This is the motor's half of a size 38 jaw coupling, 80 mm across, which passes 140 Nm in both directions without backlash. From the root of its jaws: the other half has four jaws, and an eight-toothed elastomer spider 17 mm thick lies between, its teeth squeezed to 11.6 mm at a radius of 31 mm. The plain motor shaft is 38.01 mm across; it reaches 1 mm out past the root and runs back 79 mm. A steel ring with a taper bore, 80 mm outside, lies from 18.5 to 44 mm and is drawn forward by eight M6 × 30 screws on a 62 mm circle. Fitters reach the screws only from the jaw side, with the spider out, and must be able to free the ring again. It runs at 2000 rpm near coolant; 1500 a year.

The hub is turned from 7075-T6, which keeps its inertia low and stands the pressure under the screw heads. Four jaws, 19 mm long, are milled to the spider's flanks. At 140 Nm each takes 140 / (4 × 0.032) = 1.1 kN. Their tips are chamfered to lead the spider in.

Behind a 16.5 mm flange runs a cone, 48 mm across at the flange and narrowing by 0.14 mm per mm. Two opposite slits, 1.5 mm wide, let it close on the shaft. The bore is 38.04 mm, so the hub slides on freely before it is clamped.

The eight screw holes lie in pairs between the jaws on a 62 mm circle, with their heads in counterbores 7 mm deep, out of the spider's way. So slim a taper locks itself. Four M6 threads, one in the middle of each pair, therefore take clamp screws that push the ring off.

CAD program (CadQuery, mm):

```python
"""Coupling hub."""

import math
import cadquery as cq

LEAD_IN = 0.5
CLEARANCE = {2.5: 2.9, 3: 3.4, 4: 4.5, 5: 5.5, 6: 6.6, 8: 9, 10: 11}  # ISO 273 medium
SHAFT_END_R = 38.01 / 2
COUPLING_R = 40
JAWS, JAW_L, JAW_INNER_R, JAW_CHAMFER = 4, 19, 25, 1.5
HUB_FLANGE, HUB_L, RING_GAP, HUB_SLIT = 16.5, 44, 2, 1.5
CONE_R, CONE_SLOPE, HUB_BORE_R = 24, 0.07, SHAFT_END_R + 0.015  # the bore is F7, to slide on the standard k6 end
CLAMP_M, CLAMP_R, CLAMP_OFFSET, CLAMP_SINK_D, CLAMP_SINK = 6, 31, 21, 11, 7
FLANK = [(22, 4.6), (31, 5.8), (42, 3.7)]  # a spider tooth's flank: distance out, half width


def polar(r, angle):
    return r * math.cos(math.radians(angle)), r * math.sin(math.radians(angle))


def circle_of(r, count, start=0):
    return [polar(r, start + 360 * k / count) for k in range(count)]


def turned(point, angle):
    return polar(math.hypot(*point), math.degrees(math.atan2(point[1], point[0])) + angle)


def cone_r(z):
    return CONE_R - CONE_SLOPE * (z - HUB_FLANGE)


CLAMP_SCREWS = [polar(CLAMP_R, 45 + 90 * k + side * CLAMP_OFFSET) for k in range(JAWS) for side in (-1, 1)]
FORCING_HOLES = circle_of(CLAMP_R, JAWS, 45)
HUB_OUTSIDE = [(cone_r(HUB_L) - LEAD_IN, HUB_L), (cone_r(HUB_L - LEAD_IN), HUB_L - LEAD_IN), (CONE_R, HUB_FLANGE), (COUPLING_R - LEAD_IN, HUB_FLANGE), (COUPLING_R, HUB_FLANGE - LEAD_IN)]
HUB_RECESS = [(JAW_INNER_R, -JAW_L), (JAW_INNER_R, 0), (HUB_BORE_R, 0)]
HUB_BORE = [(HUB_BORE_R + LEAD_IN, HUB_L), (HUB_BORE_R, HUB_L - LEAD_IN)]
RING_Z = HUB_FLANGE + RING_GAP


def jaw_gap():
    """What is milled out between two jaws: room for two spider teeth and the other hub's jaw."""
    tooth = 90 / JAWS
    first = [turned((u, -w), tooth) for u, w in FLANK]
    second = [turned((u, w), 3 * tooth) for u, w in FLANK]
    return (
        cq.Workplane("XY")
        .moveTo(*first[0])
        .threePointArc(first[1], first[2])
        .lineTo(*polar(1.5 * COUPLING_R, 2 * tooth))
        .lineTo(*second[2])
        .threePointArc(second[1], second[0])
        .lineTo(0, 0)
        .close()
        .extrude(-JAW_L)
    )


gap = jaw_gap()
part = (
    cq.Workplane("XZ")
    .polyline(HUB_OUTSIDE + [(COUPLING_R, -JAW_L)] + HUB_RECESS + HUB_BORE[::-1])
    .close()
    .revolve(360, (0, 0, 0), (0, 1, 0))
)
for k in range(JAWS):
    part = part.cut(gap.rotate((0, 0, 0), (0, 0, 1), 360 * k / JAWS))

# lead-in for the spider
part = (
    part.faces("<Z")
    .edges()
    .filter(lambda e: math.hypot(e.arcCenter().x, e.arcCenter().y) > 1)
    .chamfer(JAW_CHAMFER)
)

# clamp screws turned into the forcing threads force the ring off its cone
part = (
    part.copyWorkplane(cq.Workplane("YX"))
    .pushPoints(CLAMP_SCREWS)
    .cboreHole(CLEARANCE[CLAMP_M], CLAMP_SINK_D, CLAMP_SINK, HUB_FLANGE)
    .pushPoints(FORCING_HOLES)
    .hole(CLAMP_M, HUB_FLANGE)
)

# the slit that lets the cone close on the shaft
slit = (
    cq.Workplane("XY", origin=(0, 0, RING_Z))
    .rect(2 * COUPLING_R, HUB_SLIT)
    .extrude(HUB_L)
)
result = part.cut(slit)
```
